One shaft on each side of a microplate stacker opens the catch of either of two magazines: a quarter turn one way opens the front catch, the other way the rear, and at rest both stay shut. From the shaft's front end, acetal bearings of 8.3 mm bore lie at 0 to 14, 90 to 104, 117 to 131 and 207 to 221 mm, a coupling of 7.94 mm bore with an M3 set screw grips from 235.5 to 240.5, and a steel M3 flag screw crosses at 224.5, its head toward the machine's middle. The catches' flat tails, 54 mm long and centred at 52 and 169 mm, stand 1 mm from the axis on that same side; each must be pushed at least 2.5 mm and resists with up to 34 N, which is 240 N mm about a hinge 7.2 mm from the first touch. The yearly need is 1000, for a room where ethanol is used.

Ground 5/16 inch bar in 303 stainless already has the coupling's 7.94 mm diameter and runs in the bearings as it is. It only needs sawing to 240.5 mm and milling.

At each tail I mill two flats at right angles, both 0.6 mm from the axis. One faces the tail at rest with 0.4 mm of gap. Turned one way, the second flat takes its place and the catch stays shut. Turned the other way, the round side arrives and pushes the tail by 3.97 - 1 = 3 mm. The second flat is on opposite sides for front and rear, which gives the two directions.

The flats are 58 mm long, 2 mm past the tail at each end. What remains is about a third of the bar, and 34 N bends it by less than 0.09 mm across the 76 mm between bearings. With 0.18 mm of play in the bearings, 2.97 - 0.18 - 0.09 = 2.7 mm of push is left, enough for the 2.5 mm. A 0.5 mm flat at the rear takes the set screw, and a tapped cross hole takes the flag.

CAD program (CadQuery, mm):

```python
"""Cam shaft. Y runs rearward from the front end at Y = 35; the tails are on the -X side."""

import cadquery as cq

REAR_Y = 264
MAGAZINE_YS = (87, 204)
CAM_D, CAM_FLAT, CAM_RELIEF, CAM_YS = 7.94, 0.6, 58, (35, 275.5)
COUPLING_HUB = 5
SHAFT_FLAT = 0.5
SIDES = (1, -1)

p = cq.Workplane("XZ", origin=(0, CAM_YS[1], 0)).circle(CAM_D / 2).extrude(CAM_YS[1] - CAM_YS[0])

for y, s in zip(MAGAZINE_YS, SIDES):  # a catch stays shut while either flat faces its tail
    p = p.cut(cq.Workplane().box(CAM_D, CAM_RELIEF, 2 * CAM_D).translate((-CAM_FLAT - CAM_D / 2, y, 0)))
    p = p.cut(cq.Workplane().box(2 * CAM_D, CAM_RELIEF, CAM_D).translate((0, y, s * (CAM_FLAT + CAM_D / 2))))

# coupling flat
p = p.cut(
    cq.Workplane()
    .box(CAM_D, COUPLING_HUB, 2 * CAM_D)
    .translate((SHAFT_FLAT - CAM_D, CAM_YS[1] - COUPLING_HUB / 2, 0))
)

# cam flag screw, M3
p = p.cut(cq.Workplane("YZ", origin=(0, REAR_Y - 4.5, 0)).circle(3 / 2).extrude(CAM_D, both=True))

result = p
```
